Each time a small air gripper opens, a spring drives its piston back against the cylinder's cover. This piece softens that stop, 180 times a minute.
- It sits in a pocket in the cover: 6.2 mm in diameter, 1.5 mm deep, with an undercut of 6.8 mm diameter in the lowest 0.8 mm.
- The piston must come to rest 2.1 mm above the pocket's floor, clear of the cover's rim.
- The piston's face is flat, with a flush screw head at its centre; the screw's socket is 1.5 mm across flats.
- The spring holds the piston down with 9.8 N. The piston moves at about 40 mm/s.
- Air at up to 0.7 MPa comes and goes around it and must not lift it out.
- It goes in by hand, without glue, at -10 to 70 °C in use.
- 4,000 a year.

A part that must squeeze through a mouth, spring out behind it and then take repeated knocks suits TPU, injection moulded.

The body is 6.4 mm in diameter, 0.2 mm over the pocket, so it sits tight. At its foot a bead of 6.7 mm, 0.6 mm high, snaps into the undercut and holds it against the air. A 0.3 mm chamfer leads the bead in.

It is 2.1 mm high, which sets the piston's resting place and leaves 0.6 mm standing out of the pocket.

A 3 mm hole runs through the middle. It lets out air that would otherwise be trapped beneath, and the screw's socket lies over it, so no socket edge cuts into the plastic. The ring that meets the piston, 3 to 6 mm in diameter, has 21 mm²: 9.8 N makes about 0.5 MPa. How the plastic lasts at 180 knocks a minute is to be tested.

CAD program (CadQuery, mm):

```python
"""Bumper."""

import cadquery as cq

BREAK = 0.2
BUMPER_D = 6.2
BUMPER_T = 2.1
BUMPER_GRIP = 0.2  # oversize in its pocket
BUMPER_HOLE = 3  # lets out the air under it
BEAD_D, BEAD_T, BEAD_LEAD = 6.7, 0.6, 0.3  # snaps into the pocket's undercut

bead = cq.Workplane("XY").circle(BEAD_D / 2).extrude(BEAD_T).faces("<Z").edges().chamfer(BEAD_LEAD)

bumper = (
    cq.Workplane("XY")
    .circle((BUMPER_D + BUMPER_GRIP) / 2)
    .extrude(BUMPER_T)
    .faces(">Z")
    .edges()
    .fillet(BREAK)
    # the chamfered bead is narrower than the body at the very bottom
    .cut(cq.Workplane("XY").circle(BEAD_D).extrude(BEAD_T))
    .union(bead)
    .cut(cq.Workplane("XY").circle(BUMPER_HOLE / 2).extrude(BUMPER_T))
)

result = bumper
```
